- Carries a propeller outside a sealed motor pod and takes its drive from a coupling inside.
- Datum: the front face of the first bearing; distances run toward the propeller.
- Coupling: slot 3.1 mm wide, from −7 to −1 mm.
- Bearings: 8 × 19 × 6, at 0 to 6 and 10 to 16 mm; their outer rings are clamped.
- Two lip seals for an 8 mm shaft: 20 to 34 mm.
- Propeller: plastic hub from 40 to 56 mm, bore 8.2, with a cross slot for a 3 × 14 pin, floor at 43.5. An M6 washer and lock nut, 8.6 mm together, hold it.
- A guard may lie at 69 mm.
- Load: 0.4 N m peak and 21 N of thrust, both ways, at 3000 rpm.
- Half of it runs in sea water.
- 360 a year.

Thrust runs both ways, so the shaft has a 10.5 mm collar, 4 mm wide, between the bearings. Each inner ring takes one direction, and no clip is needed. The bearing seats are 8.008 mm; behind the rear seat the shaft is turned to 7.972 to 7.987 mm (f7) and drawn at 7.98, so that the rear ring slides freely over the seals' track and tightens only at its seat. A bearing's bore is 7.992 to 8.000 mm, so on a track of 8.0 the ring could be up to 0.008 mm tight all along and score it; f7 leaves it at least 0.005 mm free, and the seals still accept it.

Sea water reaches the propeller's end, hence 316, turned from bar. The front end is milled to a tang 3 mm thick and 6 long. This is the weakest section in torsion: 0.4 N m twists it with about 22 MPa.

A tight cross hole at 42 mm holds the 3 mm drive pin, which meets the floor of the hub's slot. The lock nut presses the hub against that pin. The 8 mm part stops at 54 mm, 2 mm inside the hub, so the washer bears on plastic and not on the shoulder. The M6 thread ends at 67 mm, 2 mm short of the guard.

CAD program (CadQuery, mm):

```python
"""Propeller shaft. z runs toward the propeller; the first bearing's front face, the brief's datum, is at z = 110."""

import cadquery as cq

RELIEF = 2.5
EDGE = 0.5
PIN_TIGHT = 0.02
BEARING_TIGHT = 0.008
TRACK_FREE = 0.02  # draws the seal track in the middle of f7, 7.972 to 7.987
MOTOR_FACE = 88
SHAFT_D = 8
BEARING_W = 6
POD_BEARINGS = (110, 120)
COLLAR_D = 10.5
COUPLING_LONG = 18
COUPLING_GAP = 3
TANG_W = 3
TANG_LONG = 6
PROP_FROM = 150
PROP_LONG = 16
PROP_PIN_D = 3
PROP_THREAD = 6
SHAFT_END = 177
TANG_AFTER = COUPLING_GAP + COUPLING_LONG - TANG_LONG + 0.5
BEARING_GAP = POD_BEARINGS[1] - POD_BEARINGS[0] - BEARING_W
PROP_PIN_AT = PROP_FROM + PROP_PIN_D / 2 + 0.5


def groove(r, root, start, wide):
    return [(r, start), (root, start), (root, start + wide), (r, start + wide)]


TAIL_BORE_END = POD_BEARINGS[1] + BEARING_W


def cut_tang(body, start):
    sides = (
        cq.Workplane("XY", origin=(0, 0, start))
        .rarray(TANG_W + SHAFT_D, 1, 2, 1)
        .rect(SHAFT_D, 2 * SHAFT_D)
        .extrude(TANG_LONG, both=True)
    )
    return body.cut(sides)


SHAFT_FROM, SHAFT_SHOULDER = MOTOR_FACE + TANG_AFTER, PROP_FROM + PROP_LONG - 2


def shaft_section():
    """The bearing seats stand above the seal track, which is turned to f7, so the rear ring passes it freely."""
    r, seat, thread = (SHAFT_D - TRACK_FREE) / 2, (SHAFT_D + BEARING_TIGHT) / 2, PROP_THREAD / 2
    collar = [
        *groove(seat, COLLAR_D / 2, POD_BEARINGS[0] + BEARING_W, BEARING_GAP),
        (seat, TAIL_BORE_END),
        (r, TAIL_BORE_END + 1),
    ]
    relief = [
        (r, SHAFT_SHOULDER - 1.5),
        (r - EDGE, SHAFT_SHOULDER),
        (thread - 0.7, SHAFT_SHOULDER),
        (thread - 0.7, SHAFT_SHOULDER + RELIEF),
        (thread, SHAFT_SHOULDER + RELIEF),
    ]
    return cq.Workplane("XZ").polyline([
        (0, SHAFT_FROM),
        (r - EDGE, SHAFT_FROM),
        (seat, SHAFT_FROM + EDGE),
        *collar,
        *relief,
        (thread, SHAFT_END - 0.7),
        (thread - 0.7, SHAFT_END),
        (0, SHAFT_END),
    ]).close()


shaft = shaft_section().revolve(360, (0, 0, 0), (0, 1, 0))
shaft = cut_tang(shaft, SHAFT_FROM)

pin_hole = (
    cq.Workplane("YZ", origin=(0, 0, PROP_PIN_AT))
    .circle((PROP_PIN_D - PIN_TIGHT) / 2)
    .extrude(SHAFT_D, both=True)
)

result = shaft.cut(pin_hole)
```
